- Housing of a small double-acting air cylinder, 10,000 a year. Datum: rear face and rod axis.
- Rear face sits on a fixture. Two M5 screws run through, parallel to the axis, 20 mm apart and 12 mm above it.
- Two M5 air ports, both on top.
- A 20 mm piston works from 7 mm to 26.8 mm. With the rod in, its guide ring starts at 8.5 mm. Its seal is 20.4 mm across when free.
- A cap closes the front: 19.5 mm across from 26.8 to 30 mm, then 21.95 mm with an O-ring to 34.4 mm, then a narrower nose to 36.8 mm. A 22 × 1 circlip holds it from 34.5 mm.
- A stock 5 × 5.5 mm expansion plug may close a drilling. Its seat is at least 5.3 mm deep and steps down to 4.3 mm or less.
- 10 bar, 15 bar proof; landings of about 830 N on the circlip; -20 to 80 °C.
- Room: 36 mm wide, 38 mm high.

The section is constant, so I saw the block from an extruded 6063-T6 profile, 32 × 34 mm, and mill it from three sides. It is 37 mm long, which gives the circlip groove a 1.5 mm edge. Anodising gives the bore a hard running surface.

The bore is blind, so the rear needs no joint. Drilled on down into the bore, the rear port would open partly under the guide ring. Instead a 2.5 mm passage runs in from the rear face at the bore's upper edge and stops at 8.5 mm. The rear port's drill point meets it, and the plug closes its 5.7 mm deep seat. The port sits 8 mm from the rear face. At 7 mm its 4.2 mm core drill would cut into the top of that seat from 4.9 mm on: the seat would be whole for 0.4 mm less than the plug needs. At 8 mm the drill stays 0.2 mm clear of the seat's end, and its point still opens into the passage, from 6.8 mm on.

The front port feeds a 2 mm hole into a relief of 21 mm, wider than the free piston seal, so the hole's edge can't cut it on the way in. A 30° lead then guides the seal into the bore.

Between circlip groove and screw holes 1.4 mm of wall is left. It lies outside the O-ring and sees no air pressure.

CAD program (build123d, mm):

```python
"""Body. The rear face is y = 0 and the rod comes out at +y; z = 0 is the underside's crown, and the rod axis lies at z = 16."""

import math
from build123d import *

BORE = 20  # H8, Ra 0.4, anodised and greased for life
WIDTH, HEIGHT, LENGTH = 32, 34, 37
DEAD_LENGTH = 27
STROKE = LENGTH - DEAD_LENGTH
BULGE = 3  # of the underside
CORNER = 0.4  # radius of the lengthwise edges
EDGE_BREAK = 0.15  # round both end faces, their mounting holes and the plug's seat
AXIS_Z = HEIGHT - 18
MOUNT_D = 5.5  # ISO 273 medium clearance for M5
MOUNT_PITCH = 20
MOUNT_Z = HEIGHT - 6
REAR_WALL = 7  # holds the plug's seat and its shoulder
THREAD, PITCH = 5, 0.8
CORE = THREAD - PITCH
THREAD_SINK = 5.2
REAR_PORT_Y, FRONT_PORT_Y = 8, LENGTH - 7.5  # the rear port's core drill passes 0.2 behind the plug's seat
PORT_THREAD, PORT_DEPTH = 5, 6.2
PORT_POINT = 118
PASSAGE_D, PASSAGE_L = 2.5, 8.5  # from the rear port to the bore's floor; it ends short of the guide ring
PASSAGE_Z = AXIS_Z + BORE / 2
DROP_D, DROP_Y = 2, FRONT_PORT_Y - 1  # from the front port into the relief
PLUG_D = 5
PLUG_SUNK = 0.2
PLUG_L = 5.5
PLUG_SEAT = PLUG_SUNK + PLUG_L
PISTON_L = 8.4
CUSHION_PROUD = 0.7
PISTON_Y = REAR_WALL + CUSHION_PROUD
SEAT_D = 22  # H8
CLIP_GROOVE_D, CLIP_GROOVE_W, CLIP_EDGE = 23, 1.1, 1.5
RELIEF_D = 21  # keeps the piston seal off the front air hole on its way in
MOUTH_D, LEAD_ANGLE = 22.6, 30
GROOVE_LEAD = 0.2  # takes the O-ring past the circlip groove
CAP_Y = PISTON_Y + PISTON_L + CUSHION_PROUD + STROKE
CAP_SPIGOT_L = 3.2
STEP_Y = CAP_Y + CAP_SPIGOT_L
LOW = (Align.MIN, Align.MIN)


def tan(degrees):
    return math.tan(math.radians(degrees))


def body_profile():
    """The extruded section, with its crown on the sketch's own y = 0."""
    with BuildSketch() as profile:
        with BuildLine():
            Polyline((-WIDTH / 2, BULGE), (-WIDTH / 2, HEIGHT), (WIDTH / 2, HEIGHT), (WIDTH / 2, BULGE))
            ThreePointArc((WIDTH / 2, BULGE), (0, 0), (-WIDTH / 2, BULGE))
        make_face()
        fillet(profile.vertices(), CORNER)
    return profile.sketch


bore_lead = (RELIEF_D - BORE) / 2 / tan(LEAD_ANGLE)
mouth_lead = (MOUTH_D - SEAT_D) / 2 / tan(LEAD_ANGLE)
groove_lead = GROOVE_LEAD / tan(LEAD_ANGLE)
with BuildPart() as body:
    with BuildSketch(Plane.XZ):
        add(body_profile())
    extrude(amount=-LENGTH)
    chamfer([e for face in body.faces().filter_by(Axis.Y) for e in face.edges()], EDGE_BREAK)

    # Blind bore, lead-in, relief, cap seat and circlip groove
    with BuildSketch(Plane.XY.offset(AXIS_Z)):
        Polygon((0, REAR_WALL), (BORE / 2, REAR_WALL), (BORE / 2, CAP_Y - bore_lead), (RELIEF_D / 2, CAP_Y), (RELIEF_D / 2, STEP_Y),
                (SEAT_D / 2, STEP_Y), (SEAT_D / 2, LENGTH - mouth_lead), (MOUTH_D / 2, LENGTH), (0, LENGTH), align=None)
        with Locations((0, LENGTH - CLIP_EDGE - CLIP_GROOVE_W)):
            Rectangle(CLIP_GROOVE_D / 2, CLIP_GROOVE_W, align=LOW)
            Polygon((0, -groove_lead), (SEAT_D / 2, -groove_lead), (SEAT_D / 2 + GROOVE_LEAD, 0), (0, 0), align=None)
    revolve(axis=Axis((0, 0, AXIS_Z), (0, 1, 0)), mode=Mode.SUBTRACT)

    # Mounting holes
    with Locations(Plane.XZ * Pos(0, MOUNT_Z)):
        with GridLocations(MOUNT_PITCH, 0, 2, 1):
            Hole(MOUNT_D / 2)

    # Plug seat, and behind it the rear air passage
    with Locations(Plane.XZ * Pos(0, PASSAGE_Z)):
        CounterBoreHole(PASSAGE_D / 2, PLUG_D / 2, PLUG_SEAT, PASSAGE_L)

    # Broken rims of the small holes in both end faces
    rear, *_, front = body.faces().filter_by(Plane.XZ).sort_by(Axis.Y)
    chamfer([e for wire in rear.inner_wires() + front.inner_wires() for e in wire.edges() if 2 * e.radius < BORE], EDGE_BREAK)

    # Ports
    with Locations((0, REAR_PORT_Y, HEIGHT), (0, FRONT_PORT_Y, HEIGHT)):
        CounterSinkHole(THREAD / 2, THREAD_SINK / 2, PORT_THREAD, 90)
        Hole(CORE / 2, PORT_DEPTH)
    with Locations((0, REAR_PORT_Y, HEIGHT - PORT_DEPTH)):
        Cone(0, CORE / 2, CORE / 2 / tan(PORT_POINT / 2), align=(Align.CENTER, Align.CENTER, Align.MAX), mode=Mode.SUBTRACT)

    # Front air hole
    with Locations((0, DROP_Y, HEIGHT)):
        Hole(DROP_D / 2, HEIGHT - AXIS_Z)

result = body.part
```
